This shaft guides the rotor of a drone motor at up to 7,000 rpm. Depths count down from the top face of the rotor's bell. The bell has a 10 mm bore, 7 mm deep, with a 0.4 mm chamfer at its top, and must stay fixed to the shaft. Two bearings of 10 mm bore sit at 7 to 13 mm and 27 to 33 mm, with a 0.3 mm shim below the lower one and then a standard 1 mm retaining clip for an 8 mm groove. Above the bell, the propeller's hub has a centring recess 12.05 mm across and 1.7 mm deep; that hub is screwed to the bell and takes its torque there. Thrust pulls bell and shaft upward with up to 120 N. Damp, chemical-laden air passes through the motor. 3,000 a year.

The shaft carries thrust and keeps the rotor true, but no drive torque. It needs a hard, accurate journal that doesn't rust, so I turn it from 420 stainless, harden it to 48 HRC and grind the journal and the bell's seat.

The seat is 10.04 mm for a press fit. Above it, a 12 mm head sits on the bell's top face, so the thrust bears on a shoulder and doesn't pull on the press fit. The ring of contact is about 21 mm², or 6 MPa at 120 N. The same head rises 1.5 mm and centres the propeller's hub without touching the bottom of its recess.

At the lower end the groove is 8 mm across and 1.05 mm wide, with its upper edge at 33.3 mm, right under the shim. About 1.6 mm of full diameter remain below it to hold the clip. A 0.5 mm chamfer leads the shaft into the bearings. Overall length is 38 mm.

CAD program (CadQuery, mm):

```python
"""Shaft, upright on the z axis. Heights count up from a plane 47 mm below the bell's top face, so a depth d in the brief lies at z = 47 - d."""

import cadquery as cq

CARRIER_Z = 14
SHAFT_D = 10
BELL_Z = 40
BELL_TOP = 47
SHAFT_END, SHAFT_PRESS, SPIGOT_D, SPIGOT_H, GROOVE_D, GROOVE_W = 10.5, 0.04, 12, 1.5, 8, 1.05
SHIM_T = 0.3
GROOVE_TOP = CARRIER_Z - SHIM_T

r, seat, groove = SHAFT_D / 2, (SHAFT_D + SHAFT_PRESS) / 2, GROOVE_TOP - GROOVE_W

result = (
    cq.Workplane("XZ")
    .polyline([
        (0, SHAFT_END), (r - 0.5, SHAFT_END), (r, SHAFT_END + 0.5),
        (r, groove), (GROOVE_D / 2, groove), (GROOVE_D / 2, GROOVE_TOP), (r, GROOVE_TOP),
        (r, BELL_Z), (seat, BELL_Z + 0.5), (seat, BELL_TOP),
        (SPIGOT_D / 2, BELL_TOP), (SPIGOT_D / 2, BELL_TOP + SPIGOT_H), (0, BELL_TOP + SPIGOT_H),
    ])
    .close()
    .revolve(360, (0, 0, 0), (0, 1, 0))
)
```
